A tube mast with a satellite receiver and compass stands on the tail of a small aircraft and must come off for repair. The tube is 22 mm outside and 20 inside, with a notch 4.2 mm wide and 8 high in the front wall of its foot. Its axis is at y 111, measured aft from the aircraft's centre. The plate below is 37 mm wide, ends at y 132, and has M3 screws into posts at x ±14.5, y 100 and 128. A cable with its plug comes up through a 10 mm hole on the axis. The compass should stay within about 1° of the nose. The mast's top, 159 mm above the plate, may be pushed with 10 N. Propellers sweep circles of 127 mm radius centred at x ±148.5, y 148.5, from 7 mm above the plate. 200 a year, outdoors.

The push tips the mast with 10 × 159 = 1,590 N mm, and the four post screws can take that: about 57 N over their 28 mm spacing. So the socket is a 3 mm flange on those screws with a collar above, printed upright in ASA.

The collar is 25 mm high and 28 across. At its root the push gives about 1.2 MPa, low enough for a load across the layers. It also stays 12 mm from the propeller circles.

The bore is 22.2 mm, with a lead-in at the top. A 1.6 mm slit at the rear, closed by one M3 screw through two ears, grips the tube. The slit stops 2 mm above the flange, which stays whole. A key 4 mm wide on the front wall enters the tube's notch and holds the compass to about half a degree at this end. A 10 mm hole passes the cable.

CAD program (CadQuery, mm):

```python
"""Mast socket."""

import math
import cadquery as cq

PRINT_M3_CLEAR = 3.4
SPINE = 18.5                            # half the width of nose and tail
TAIL_Y = 132
POST_X = 14.5
TAIL_ROWS = (100, 128)


def pair(x, *rows):
    return [(side * x, y) for y in rows for side in (-1, 1)]


TAIL_POSTS = pair(POST_X, *TAIL_ROWS)
MAST_Y = 111
MAST_D = 22
MAST_BORE = 20
MAST_FLANGE, COLLAR_R, COLLAR_H, MAST_PINCH, MAST_EAR_W = 3, 14, 25, (17, 17), 12
MAST_KEY_W = 4
MAST_KEY_H = 5.5
ON_FLOOR = (True, True, False)


def mast_key(root, tip):
    """The section of a key on the front wall of a bore for the mast, from the height root to its sloped tip."""
    wall, reach, slope = MAST_D / 2 + 1, MAST_BORE / 2 - 0.4, math.copysign(1.7, tip - root)
    return (
        cq.Workplane("YZ", origin=(0, MAST_Y, 0))
        .polyline([(-wall, root), (-reach, root), (-reach, tip - slope), (-reach - abs(slope), tip), (-wall, tip)])
        .close()
    )


front = TAIL_ROWS[0] - 4
flange = (
    cq.Workplane("XY", origin=(0, (front + TAIL_Y) / 2, 0))
    .box(2 * (SPINE + 1), TAIL_Y - front, MAST_FLANGE, centered=ON_FLOOR)
    .edges("|Z")
    .fillet(4)
)
collar = cq.Workplane("XY", origin=(0, MAST_Y, 0)).circle(COLLAR_R).extrude(COLLAR_H)
ear = cq.Workplane("XY", origin=(0, MAST_Y + MAST_PINCH[0] - 1.5, 0)).box(MAST_EAR_W, 11, COLLAR_H, centered=ON_FLOOR)

bore = cq.Workplane("XY", origin=(0, MAST_Y, MAST_FLANGE)).circle(MAST_D / 2 + 0.1).extrude(COLLAR_H)
slit = cq.Workplane("XY", origin=(0, MAST_Y + MAST_PINCH[0], MAST_FLANGE + 2)).box(1.6, 16, COLLAR_H, centered=ON_FLOOR)
lead_in = cq.Workplane(obj=cq.Solid.makeCone(MAST_D / 2, MAST_D / 2 + 0.8, 0.8, pnt=cq.Vector(0, MAST_Y, COLLAR_H - 0.8)))
drain = cq.Workplane("XY", origin=(0, MAST_Y, 0)).circle(5).extrude(MAST_FLANGE)
pinch = (
    cq.Workplane("YZ", origin=(0, MAST_Y, 0))
    .center(*MAST_PINCH)
    .circle(PRINT_M3_CLEAR / 2)
    .extrude(MAST_EAR_W, both=True)
)
key = mast_key(MAST_FLANGE, MAST_FLANGE + MAST_KEY_H).extrude(MAST_KEY_W / 2, both=True)
posts = cq.Workplane("XY").pushPoints(TAIL_POSTS).circle(PRINT_M3_CLEAR / 2).extrude(MAST_FLANGE)

result = (
    flange.union(collar)
    .union(ear)
    .cut(bore)
    .cut(slit)
    .cut(lead_in)
    .cut(drain)
    .cut(pinch)
    .union(key)
    .cut(posts)
)
```
